- Needed: 30,000 a year, for the greased gearbox of a bed actuator.
- Carries the worm wheel, turns the lead screw and passes its thrust to the bearing. Datum: the bearing's front face.
- Bearing: 15 mm bore, 15.9 mm wide, behind the datum. A 20 mm washer and an M8 nut on the screw clamp it from behind with about 3 kN.
- Screw: 9.94 mm shank, 8.14 mm across two flats, running right through; its 14 mm shoulder bears 29.1 mm ahead.
- Wheel: an acetal rim 11 mm wide, centred 13.1 mm ahead, tooth roots 34.3 mm across; 5.2 N m at 122 rpm.
- A wrap spring with a free bore of 19.2 mm rubs on the hub from 1.8 to 8.4 mm ahead.
- Thrust: 4,000 N. If a limit switch fails, the drive nut runs onto the hub's front face with about 6 kN.

The spring rubs on this part for its whole life while the core carries thrust. That asks for a hard skin on a tough core: 16MnCr5, turned from bar, knurled, broached, case hardened, then ground on the bearing seat and the drum only.

The rear journal is 15.6 mm long, 0.3 mm shorter than the bearing, so the washer clamps the ring and not the hub. The shoulder ahead of it is flat out to 19 mm. The ring's corner is rounded by 0.6 to 1 mm, so at worst they touch from 17 to 19 mm. At 4,000 N, push and clamping force together give at most 7,000 N / 56.5 mm² = 124 MPa, which hardened steel bears easily.

The drum is 20 mm across, 0.8 mm over the spring's free bore, and 8.9 mm long. Next comes a disc of 31.2 × 8.4 mm. It leaves about 1.5 mm of acetal under the tooth roots, and its knurl carries the torque into the rim. At the disc's surface 5.2 N m is a pull of 333 N. On a smooth disc only the grip of the shrunk acetal would hold against it, and as that creeps the rim could slip. So the disc has an axial knurl: 98 ridges at 1 mm pitch, 0.4 mm deep and 31.2 mm across the crests. The acetal fills it, and bears on the ridges with about 1.2 MPa. The knurl is rolled before hardening, on a disc turned to about 30.9 mm, because rolling raises the crests. The 20 mm nose runs on to the screw's shoulder and is also the nut's stop.

The bore has two flats right through. Its front countersink is only 9 mm, to keep metal under the screw's shoulder.

The model, in FreeCAD:

```python
"""Wheel hub."""

import math
import FreeCAD as App
import Part
from FreeCAD import Vector

THRUST_BEARING = (15, 35, 15.9)
PRESS = 0.01
DRUM_D, DRUM_L, HUB_REAR, HUB_FRONT, KNURL_D, KNURL_L = 20, 8.9, 15.6, 29.1, 31.2, 8.4
KNURL_RIDGES, KNURL_DEPTH = 98, 0.4  # axial, 1 mm pitch, rolled before hardening; KNURL_D is across the crests
HUB_NOSE_D, HUB_SINK_D = 20, 9  # the nose is the nut's rear stop, and backs the screw's core beside both flats
SHANK_D = 10
SHANK_FLATS = 8.2

ORIGIN, AXIS = Vector(0, 0, 0), Vector(0, 0, 1)


def half_section(points):
    """(radius, z) points, to be revolved about Z."""
    corners = [Vector(r, 0, z) for r, z in points]
    return Part.Face(Part.makePolygon(corners + corners[:1]))


def flatted(d, across, z):
    r, y = d / 2, across / 2
    x = math.sqrt(r**2 - y**2)
    a, b, c, e = Vector(x, -y, z), Vector(x, y, z), Vector(-x, y, z), Vector(-x, -y, z)
    return Part.Face(Part.Wire([
        Part.Arc(a, Vector(r, 0, z), b).toShape(),
        Part.LineSegment(b, c).toShape(),
        Part.Arc(c, Vector(-r, 0, z), e).toShape(),
        Part.LineSegment(e, a).toShape(),
    ]))


def hub_profile():
    """(radius, z) from the rear end; z = 0 is the shoulder that the bearing's inner ring lies on."""
    seat, drum, front = (THRUST_BEARING[0] + PRESS) / 2, DRUM_D / 2, HUB_NOSE_D / 2
    disc, disc_end = KNURL_D / 2, DRUM_L + KNURL_L
    return [(seat - 0.5, -HUB_REAR), (seat, 0.5 - HUB_REAR), (seat, 0), (drum - 0.5, 0), (drum, 0.5), (drum, DRUM_L), (disc - 0.5, DRUM_L), (disc, DRUM_L + 0.5),
            (disc, disc_end - 0.5), (disc - 0.5, disc_end), (front, disc_end), (front, HUB_FRONT - 0.5), (front - 0.5, HUB_FRONT)]


def make_wheel_hub():
    start_angle = 180 / KNURL_RIDGES
    section = half_section([(0, -HUB_REAR)] + hub_profile() + [(0, HUB_FRONT)])
    # the seam lies in a groove, so that every crest is one face
    hub = section.rotated(ORIGIN, AXIS, start_angle).revolve(ORIGIN, AXIS, 360)

    bore = flatted(SHANK_D, SHANK_FLATS, -HUB_FRONT - 1).extrude(Vector(0, 0, 2 * (HUB_FRONT + 1)))
    hub = hub.cut(bore)
    sink = HUB_SINK_D / 2
    hub = hub.cut(Part.makeCone(0, sink, sink, Vector(0, 0, HUB_FRONT - sink)))

    # the knurl's grooves run out through the disc's chamfers
    r = KNURL_D / 2
    root = Vector(r - KNURL_DEPTH, 0, DRUM_L)
    groove = Part.Face(Part.makePolygon([
        root,
        Vector(r + 0.05, -KNURL_DEPTH - 0.05, DRUM_L),
        Vector(r + 0.05, KNURL_DEPTH + 0.05, DRUM_L),
        root,
    ])).extrude(Vector(0, 0, KNURL_L))
    grooves = [groove.rotated(ORIGIN, AXIS, start_angle + i * 360 / KNURL_RIDGES) for i in range(KNURL_RIDGES)]
    return hub.cut(grooves)


result = make_wheel_hub()
Part.show(result)
```
